- Keeps walls off one propeller of a beginner's quadcopter. It is replaced by the owner with a screwdriver.
- Datum: rotor axis at the body's seam; z up, x outward along the arm.
- Propeller: radius 66 mm, tips between z 26 and 28.7, blades nowhere below z 21.4.
- Pod: seats at z 6.2 for two 1.7 x 10 mm screws at x 7.2, y 6.3 and -6.3; bearing pads at x 1, y 7.8 and -7.8; a slot 7.2 x 2.8 mm centred at x 10.8, which runs down to z 1.2.
- A fairing of radius 5.7 stands round the axis up to z 11, and a narrower tower to z 14.4.
- Load: the craft, 148 g, meets a wall at 1 m/s, which is 74 mJ, perhaps on one guard.
- The craft's centre is at x -97. All of it must fit a square of 330 mm with its corners on the arms.
- 400,000 a year.

A bump has to be soaked up by bending, again and again, so I choose polypropylene. It is moulded in one piece.

The rim is an arc of radius 88.5 mm over 78 degrees, centred 16 mm inboard of the rotor. It is 1.6 mm thick, comes no nearer to the disc than 5.7 mm, and at its middle stands about 0.5 mm above the blades. Its ends are lower and thinner, and they are the weak spot.

Three spokes, the outer two at 30.5 degrees, run level with their tops at z 11.2, well under the blades. Outside the disc they turn up to the rim. They are about 5 mm deep at the root and 4 to 4.6 mm at the knee.

Two small screws alone would take the whole twist. A keel, 7 x 2.6 mm, therefore sits in the pod's slot, and a yoke ties the three roots to the screw eyes and the pads. The estimate is 80 to 100 mJ before a blade is touched; to be tested.

The part in build123d (millimetres):

```python
"""Guard."""

import math
from build123d import *

DRAFT = 0.75
CLEAR_D = 1.9
GUARD_R, GUARD_CENTRE, GUARD_SPAN, GUARD_T, GUARD_END_T = 88.5, -16, 78, 1.6, 1.3
GUARD_LOW, GUARD_HIGH, GUARD_END_HIGH = 24.4, 29.2, 27.4
FAN_X, FAN_ANGLE, FAN_START = -3.6, 30.5, 14.2
PAD_Z, SPOKE_TOP, SPOKE_EDGE, SPOKE_DRAFT = 6.2, 11.2, 0.6, 1.4
MIDDLE_SPOKE, SIDE_SPOKE = (2.6, 2.3, 4.6), (2.3, 2.1, 4)  # wide at the root, wide at the knee, deep at the knee
UPRIGHT_TOP, UPRIGHT_DEPTHS, KNEE_RADII = 25.6, (3.3, 2.4), (2.5, 1.5)  # deep at its foot and top; the knee inside and outside
EYE_AT, EYE_D, HEEL_AT, YOKE_W = 12.5, 4.8, (1, 7.8), 1.8
EYES = [(FAN_X + EYE_AT * math.cos(math.radians(FAN_ANGLE)), side * EYE_AT * math.sin(math.radians(FAN_ANGLE))) for side in (1, -1)]
HEELS = [(HEEL_AT[0], side * HEEL_AT[1]) for side in (1, -1)]
KEEL_X = 10.8
KEEL_L = 7
KEEL_W = 2.6
KEEL_FOOT = 2
NOTCH_X, NOTCH_L, NOTCH_FLOOR = 10.7, 1.4, 7.6


def lean(height, draft=DRAFT):
    return abs(height) * math.tan(math.radians(draft))


def post(d, tip, root, draft=DRAFT):
    """A round boss or core pin: d across at its tip, and growing toward its root."""
    return Solid.make_cone(d / 2, d / 2 + lean(root - tip, draft), abs(root - tip), Plane((0, 0, tip), z_dir=(0, 0, root - tip)))


def pad(length, width, tip, root, corner=0, draft=DRAFT):
    """A rib, pad or pocket: length x width at its tip, and growing toward its root."""
    grow = lean(root - tip, draft)
    with BuildPart() as block:
        with BuildSketch(Plane((0, 0, root), x_dir=(1, 0, 0), z_dir=(0, 0, tip - root))):
            if 2 * corner >= width:
                SlotOverall(length + 2 * grow, width + 2 * grow)
            elif corner:
                RectangleRounded(length + 2 * grow, width + 2 * grow, corner + grow)
            else:
                Rectangle(length + 2 * grow, width + 2 * grow)
        extrude(amount=abs(root - tip), taper=draft)
    return block.part


def spoke(angle, root_wide, knee_wide, knee_deep):
    """A level beam with an upright at its end, laid out along +x from where the spokes meet."""
    off, turn = FAN_X - GUARD_CENTRE, math.radians(angle)
    reach = math.sqrt((GUARD_R + GUARD_T / 2) ** 2 - (off * math.sin(turn)) ** 2) - off * math.cos(turn) - 0.1
    knee, start = reach - lean(UPRIGHT_TOP - PAD_Z, 0.55), FAN_START if angle else KEEL_X - KEEL_L / 2 - FAN_X + 0.5
    with BuildPart() as beam:
        with BuildSketch(Plane.XZ) as side_view:
            corners = [(reach - UPRIGHT_DEPTHS[0], SPOKE_TOP), (knee, SPOKE_TOP - knee_deep)]
            Polygon((start, SPOKE_TOP), (start, PAD_Z + 0.05), corners[1], (reach, UPRIGHT_TOP), (reach - UPRIGHT_DEPTHS[1], UPRIGHT_TOP), corners[0], align=None)
            for (x, z), radius in zip(corners, KNEE_RADII):
                fillet(side_view.vertices().sort_by_distance((x, z, 0))[0], radius)
        extrude(amount=root_wide, both=True)
        for side in (1, -1):
            outward = ((root_wide - knee_wide) / 2 / (reach - start), side, -lean(1, SPOKE_DRAFT))
            split(bisect_by=Plane((start, side * root_wide / 2, SPOKE_TOP), z_dir=outward), keep=Keep.BOTTOM)
        flanks = beam.faces().sort_by(Axis.Y)
        fillet([edge for flank in (flanks[0], flanks[-1]) for edge in flank.edges() if start + 0.1 < edge.center().X and edge.center().Z < UPRIGHT_TOP - 0.1], SPOKE_EDGE)
    return Pos(FAN_X, 0) * Rot(0, 0, angle) * beam.part


def guard_notch():
    return Pos(NOTCH_X, 0) * pad(NOTCH_L, 2 * KEEL_W, NOTCH_FLOOR, SPOKE_TOP + 1, draft=3)


parting = UPRIGHT_TOP - SPOKE_EDGE
with BuildPart() as guard:
    for step in range(-4, 5):  # the rim is highest at its middle, where it stands above the blades
        way, top = Vector(1, 0).rotate(Axis.Z, GUARD_SPAN * step / 8), GUARD_HIGH - (GUARD_HIGH - GUARD_END_HIGH) * (step / 4) ** 2
        thick = GUARD_END_T if abs(step) == 4 else GUARD_T
        with BuildSketch(Plane(Vector(GUARD_CENTRE, 0) + way * GUARD_R, x_dir=way, z_dir=way.cross(Vector(0, 0, 1)))) as section:
            half = [(thick / 2 - 0.02, GUARD_LOW), (thick / 2, parting), (thick / 2 - 0.06, top)]
            Polygon(*half, *[(-x, z) for x, z in half[::-1]], align=None)
            fillet(section.vertices().group_by(Axis.Y)[-1], 0.45)
    loft()
    add([spoke(-FAN_ANGLE, *SIDE_SPOKE), spoke(0, *MIDDLE_SPOKE), spoke(FAN_ANGLE, *SIDE_SPOKE)])
    for eye, heel in zip(EYES, HEELS):  # the yoke ties all three roots to the eyes, and the heels prop them
        for end in (heel, (KEEL_X - KEEL_L / 2 + 1.3, 0)):
            bar = Vector(end) - Vector(eye)
            with Locations(Location(Vector(eye) + bar / 2, math.degrees(math.atan2(bar.Y, bar.X)))):
                add(pad(bar.length + YOKE_W, YOKE_W, PAD_Z, SPOKE_TOP, YOKE_W))
    with Locations(*EYES):
        add(post(EYE_D, PAD_Z, SPOKE_TOP))
        Cylinder(CLEAR_D / 2, 2 * GUARD_HIGH, mode=Mode.SUBTRACT)
    with Locations((KEEL_X, 0)):  # sits in the pod's slot
        add(pad(KEEL_L, KEEL_W, KEEL_FOOT, SPOKE_TOP, 0.6))
    add(guard_notch(), mode=Mode.SUBTRACT)

result = guard.part
```
